Behind the turning stacks of a part stocker, this guard forms the recess in which a robot's gripper picks parts up to 215 mm across, centred 317.5 mm behind the dial's axis. From that axis and the floor, it screws to a frame rail whose rear face is at y = 194 mm (M6 threads at x = -90, 0 and 90, height 1342) and to M6 threads in the deck at (±332, 373), height 367; stacks and their holders sweep a radius of 450 mm up to a height of 1120, and an arm for the doors' pivot is welded to its lower edge at 1160. The arm can bring in 300 N, level and front to back, when someone leans on a door; 40 a year, in coolant splash.

One sheet can make the whole recess. I take 3 mm S235, laser-cut and folded, with a flat across the middle and a wing at 45° on each side. The flat's rear face lies at y = 197, so a 215 mm part clears it by 13 mm, and the wings stay 173 mm from the pick centre to leave room for fingers.

The sheet spans only heights 1160 to 1354, and the stacks turn beneath it. At each wing's end a leg 42 mm wide runs down to the deck, outside the 450 mm sweep. It keeps the wing's 45°, so front to back it offers about 30 mm of depth instead of 3. A folded foot takes the deck screw.

Rail and deck belong to different weldments, so all screw holes are 12 mm for M6, under large washers, which gives 3 mm either way. Rows of 55 × 6 mm slots cross flat and wings. Their width is set by someone reaching over the doors: a slot of 10 mm lets a finger through, and ISO 13857 asks 80 mm to the hazard behind it, while the largest part passes 13 mm behind the flat. A slot of 6 mm asks 10 mm, which leaves 3 mm to spare.

The part in FreeCAD (millimetres):

```python
"""Vee guard. Its wings form the recess for the gripper; the stacks pass under them."""

import math
import FreeCAD as App
import Part
from FreeCAD import Vector

X, Y, Z = Vector(1, 0, 0), Vector(0, 1, 0), Vector(0, 0, 1)
SIDES = (-1, 1)


def at(x, y, z, axis=Z):
    """A place whose own z points along axis."""
    return App.Placement(Vector(x, y, z), App.Rotation(Z, axis))


DECK_TOP = 367
FRAME_Y = 144
TUBE = 50
FRAME_BACK = FRAME_Y + TUBE
RAIL_Z = 1330
GUARD_TOP, VEE_Z, VEE_T, VEE_FLAT, VEE_ANGLE, VEE_WING, VEE_LEG = 1354, 1160, 3, 123, 45, 290, 42
SLOT_L, SLOT_W, SLOT_STEP, SLOT_ROWS = 55, 6, 66, [1310 - 27 * k for k in range(4)]  # ISO 13857 asks 10 to the hazard behind a slot of 6; the largest part passes 13 behind the flat
FOOT_FLANGE = 30
GUARD_HOLE = 12
VEE_SCREWS = [at(x, FRAME_BACK + VEE_T, RAIL_Z + 12, Y) for x in (-90, 0, 90)]
VEE_FOOT_AT = (332, 373)
GUARD_FOOT_SCREWS = [at(s * VEE_FOOT_AT[0], VEE_FOOT_AT[1], DECK_TOP + VEE_T) for s in SIDES]


def block(x0, x1, y0, y1, z0, z1):
    return Part.makeBox(x1 - x0, y1 - y0, z1 - z0, Vector(x0, y0, z0))


def holes(places, d, depth):
    """Holes along -z of each place."""
    hole = Part.makeCylinder(d / 2, depth, Vector(0, 0, -depth))
    return [hole.transformed(place.toMatrix()) for place in places]


def slots(places, length, width, depth):
    """Slots along x of each place, cut along its -z."""
    h, r = (length - width) / 2, width / 2
    outline = [
        Part.LineSegment(Vector(-h, -r, 0), Vector(h, -r, 0)),
        Part.Arc(Vector(h, -r, 0), Vector(h + r, 0, 0), Vector(h, r, 0)),
        Part.LineSegment(Vector(h, r, 0), Vector(-h, r, 0)),
        Part.Arc(Vector(-h, r, 0), Vector(-h - r, 0, 0), Vector(-h, -r, 0)),
    ]
    slot = Part.Face(Part.Wire([c.toShape() for c in outline])).extrude(Vector(0, 0, -depth))
    return [slot.transformed(place.toMatrix()) for place in places]


def bend_radius(t):
    return t if t < 3 else t + 1


def flange(start, end, out, toward, leg, t, angle=90):
    """Folds a sheet's edge. start and end lie on its inner face, where the bend begins; the sheet runs out to there and turns toward.
    Gives the solid, and the flange's inner face as a place: x runs down the leg, y along the bend, z away from the metal."""
    r, a = bend_radius(t), math.radians(angle)
    way = out * math.cos(a) + toward * math.sin(a)
    normal = toward * math.cos(a) - out * math.sin(a)

    def on_bend(radius, turn):
        return start + out * (radius * math.sin(turn)) + toward * (r - radius * math.cos(turn))

    inner, outer = ([on_bend(radius, turn) for turn in (0, a / 2, a)] for radius in (r, r + t))
    outline = [
        Part.Arc(*inner),
        Part.LineSegment(inner[2], inner[2] + way * leg),
        Part.LineSegment(inner[2] + way * leg, outer[2] + way * leg),
        Part.LineSegment(outer[2] + way * leg, outer[2]),
        Part.Arc(outer[2], outer[1], outer[0]),
        Part.LineSegment(outer[0], inner[0]),
    ]
    solid = Part.Face(Part.Wire([c.toShape() for c in outline])).extrude(end - start)
    return solid, App.Placement(inner[2], App.Rotation(way, normal.cross(way), normal, "ZXY"))


ACROSS = App.Rotation(X, 90)  # lays a slot in x and z, facing -y


def guard_foot(leg, first, last, t, side):
    """Folds a foot out from the lower edge of an upright sheet; leg is its face toward the robot's side or the dial's."""
    z = DECK_TOP + t + bend_radius(t)
    start, end = (leg.multVec(Vector(s, 0, -t if side < 0 else 0)) for s in (first, last))
    toward = leg.Rotation.multVec(Z) * side
    return flange(Vector(start.x, start.y, z), Vector(end.x, end.y, z), -Z, toward, FOOT_FLANGE, t)[0]


foot = DECK_TOP + VEE_T + bend_radius(VEE_T)
flat = block(0, VEE_FLAT, FRAME_BACK, FRAME_BACK + VEE_T, VEE_Z, GUARD_TOP)
wing_sheet, wing = flange(Vector(VEE_FLAT, FRAME_BACK + VEE_T, VEE_Z), Vector(VEE_FLAT, FRAME_BACK + VEE_T, GUARD_TOP), X, Y, VEE_WING, VEE_T, VEE_ANGLE)
wing_leg = block(VEE_WING - VEE_LEG, VEE_WING, 0, VEE_Z - foot, -VEE_T, 0).transformed(wing.toMatrix())
wing_foot = guard_foot(wing, VEE_WING - VEE_LEG, VEE_WING, VEE_T, -1)
half = flat.multiFuse([wing_sheet, wing_leg, wing_foot]).removeSplitter()
wing_slots = [wing * at(13 + SLOT_L / 2 + k * SLOT_STEP, VEE_Z - z, 0) for k in range(2) for z in SLOT_ROWS]
half = half.cut(slots(wing_slots, SLOT_L, SLOT_W, VEE_T))

part = half.fuse(half.mirror(Vector(0, 0, 0), X)).removeSplitter()
flat_slots = [App.Placement(Vector(k * SLOT_STEP, FRAME_BACK, z), ACROSS) for k in (-1, 0, 1) for z in SLOT_ROWS]
part = part.cut(slots(flat_slots, SLOT_L, SLOT_W, VEE_T) + holes(VEE_SCREWS + GUARD_FOOT_SCREWS, GUARD_HOLE, VEE_T))

result = part
Part.show(result)
```
